To stop an instrument's slide from rolling, a PTFE pad of 6 x 3 x 1 mm must be pressed down on a 3 mm guide shaft with 0.5 to 2 N. Sideways distances run from this shaft's axis toward the slide. The slide's mounting face is 10 mm long and lies level with the pad's top; it begins at 3.3 mm, has two M1.6 threads at 11.2 mm, 5 mm apart, and ends at a taller bar at 13.2 mm. A tinned clip for the pickup's fine wires is to be soldered on at 4.2 mm. The slide makes short strokes in a dry, greased drive, and 1,200 springs are needed yearly.

The pad hangs just beyond the mounting face, so a plain leaf screwed to that face is enough. It is 14.5 mm long and 10 mm wide, as long as the face is along the shaft, and ends 0.2 mm short of the bar. Its two screws keep it square: 0.1 mm of play each way lets it turn by 0.2/5, or 2.3 degrees, which does no harm on a round shaft.

Phosphor bronze is springy and takes solder, which the wire clip needs; stainless would want aggressive flux. The pad pushes the leaf off the face, so it bends from the screw heads, 9.6 mm from the pad's middle. At 0.2 mm thick it gives about 2.5 N/mm. An even downward curve from the screw heads to the pad, put in before fitting and worth some 0.6 mm there, presses with 1.5 N, and 0.1 mm of wear costs only 0.25 N. A sharp bend at the heads would press on the face's edge instead of the pad. At 2 N the stress is 2 x 9.6/(10 x 0.2²/6) = 290 MPa, which the bronze stands.

The blank is laser cut with two 1.8 mm holes and 0.5 mm corners.

The model, in FreeCAD:

```python
"""Pad spring, drawn flat, without its curve.

x runs along the shaft, y toward the slide and z up. The axis of the pad's
shaft is at y = -7.8, so add 7.8 to y for the distance from it.
"""

import FreeCAD as App
import Part
from FreeCAD import Vector

PLAY = 0.2
SHAFT_D = 3
SHAFT_Y = 7.8
SLIDE_W = 4.8
MOUNT_X, MOUNT_Z = (56, 66), (4.7, 8.5)
OVER_SCREWS = [(x, 3.4) for x in (58.5, 63.5)]
LEAF_T = 0.2
SMALL_CLEAR = 1.8

x = MOUNT_X
y = (-SHAFT_Y - SHAFT_D / 2, SHAFT_Y - SLIDE_W / 2 - PLAY)
z = MOUNT_Z[1]
thick = LEAF_T
holes = OVER_SCREWS

blank = Part.makeBox(x[1] - x[0], y[1] - y[0], thick, Vector(x[0], y[0], z))
upright = [e for e in blank.Edges if e.BoundBox.ZLength > thick / 2]
piece = blank.makeFillet(0.5, upright)
piece = piece.cut([
    Part.makeCylinder(SMALL_CLEAR / 2, thick + 2, Vector(hx, hy, z - 1))
    for hx, hy in holes
])

result = piece
Part.show(result)
```
